Owners grip this ring to twist a lantern's soft shade on and off, with wet hands and in sun, and rainwater from the body above must run out through it. Its datum is the top of the lamp cover's flange, radius 39.3 and 1.8 mm thick, which has three 20° wide notches cut in to radius 38, centred at 65° and every 120°, and stops 25° of turn further on. The body's edge lies 4 mm above the datum, 43.3 mm in radius with nine lobes to 44 mm, one at -90° and the rest every 40°, and should look continuous with the ring. The silicone dome has a groove 1.5 mm high and 36.8 mm in radius, whose upper side must be held 3.5 mm below the datum, and pushes down with about 6 N. Yearly need: 200,000.

It lives in the sun, so I mould it in ASA in a two-part mould. Three tabs, 18° wide and 1.8 mm thick, reach in to a radius of 38.2 mm. They pass the notches and then hold the flange by 1.1 mm. Chamfers on their edges and on the mouth guide the ring on.

Under each tab a window goes straight down through the ring. The mould reaches the tab through it, so there is no undercut, and the same window lets the rainwater out.

An unbroken ledge, 1.5 mm thick and 36.9 mm in bore radius, fills the dome's groove all round. Outside, nine pads 17.2 mm wide line up with the body's lobes and give the fingers an edge to push on. The top stops 0.3 mm short of the body so that it can turn. Between the tabs the wall is thinned from inside, to keep it even.

The part in CadQuery (millimetres):

```python
"""Ring. Here z = 0 is the body's edge; the top of the lamp cover's flange, the brief's datum, is at z = -4."""

from math import cos, radians, sin
import cadquery as cq

WALL = 1.8
BODY_R = 44
WAIST_R = 43.3
LOBES = 9
COVER_R = 39.3
COVER_TOP_Z = -4
LEAD_IN = 0.7
COVER_Z = COVER_TOP_Z - WALL
RING_H, RING_FOOT_R, RING_BORE_R, RING_CHAMFER_Z, GRIP_W = 9, 40.1, COVER_R + 0.2, -4.6, 17.2
TABS = 3
TAB_R = 38.2
TAB_ARC = 18
TAB_AT = 90
LEDGE_R = 36.9
LEDGE_T = 1.5


def polar(r, angle):
    return r * cos(radians(angle)), r * sin(radians(angle))


def turned(*outline):
    """An outline of (r, z) corners turned about Z."""
    return cq.Workplane("XZ").polyline(outline).close().revolve(360, (0, 0, 0), (0, 1, 0))


def around(body, count, start):
    """Copies of a body, evenly spaced about Z."""
    shape = body.val()
    return cq.Workplane("XY").polarArray(0, start, 360, count).eachpoint(lambda loc: shape.moved(loc)).combine()


def at_tabs(arc=TAB_ARC + 0.3):
    """A drafted slice through the ring at each bayonet tab."""
    slice_ = (
        cq.Workplane("XY", origin=(0, 0, -RING_H))
        .polyline([polar(30, -arc / 2), polar(50, -arc / 2), polar(50, arc / 2), polar(30, arc / 2)])
        .close()
        .extrude(RING_H, taper=1)
    )
    return around(slice_, TABS, TAB_AT)


def ring_windows():
    """A window under each tab lets the water out."""
    top = COVER_TOP_Z + 0.6
    return turned(
        (TAB_R - 0.1, -RING_H), (RING_BORE_R + 0.16, -RING_H), (RING_BORE_R + 0.1, top), (TAB_R + 0.012, top)
    ).intersect(at_tabs())


bore, ledge, land, top = RING_BORE_R, LEDGE_T - RING_H, COVER_TOP_Z, -0.3
grip = (
    cq.Workplane("YZ")
    .workplane(offset=WAIST_R - 2)
    .polyline([(-GRIP_W / 2 - 0.2, -RING_H), (GRIP_W / 2 + 0.2, -RING_H), (GRIP_W / 2, top), (-GRIP_W / 2, top)])
    .close()
    .extrude(4)
)
tabs = (
    turned((TAB_R, land), (bore + 1, land), (bore + 1, land + WALL), (TAB_R + LEAD_IN, land + WALL),
           (TAB_R + 0.022, land + WALL - LEAD_IN))
    .intersect(at_tabs())
    .faces("<Z").edges("%LINE").chamfer(0.6)  # lead-in
)
# thins the wall between the tabs
relief = turned(
    (bore - 1, COVER_Z), (bore, COVER_Z), (WAIST_R - WALL - 0.1, land + 0.4), (WAIST_R - WALL, 0), (bore - 1, 0)
).cut(at_tabs(TAB_ARC + 4))
ring = (
    turned((0, -RING_H), (WAIST_R + 0.15, -RING_H), (WAIST_R, top), (0, top))
    .union(around(grip, LOBES, -90))
    .intersect(turned((LEDGE_R, -RING_H), (RING_FOOT_R, -RING_H), (BODY_R, RING_CHAMFER_Z), (BODY_R - 0.08, top),
                      (bore + 1.1, top), (bore + 0.08, land + WALL), (bore, ledge), (LEDGE_R, ledge)))
    .cut(ring_windows())
    .cut(relief)
    .union(tabs)
)

result = ring
```
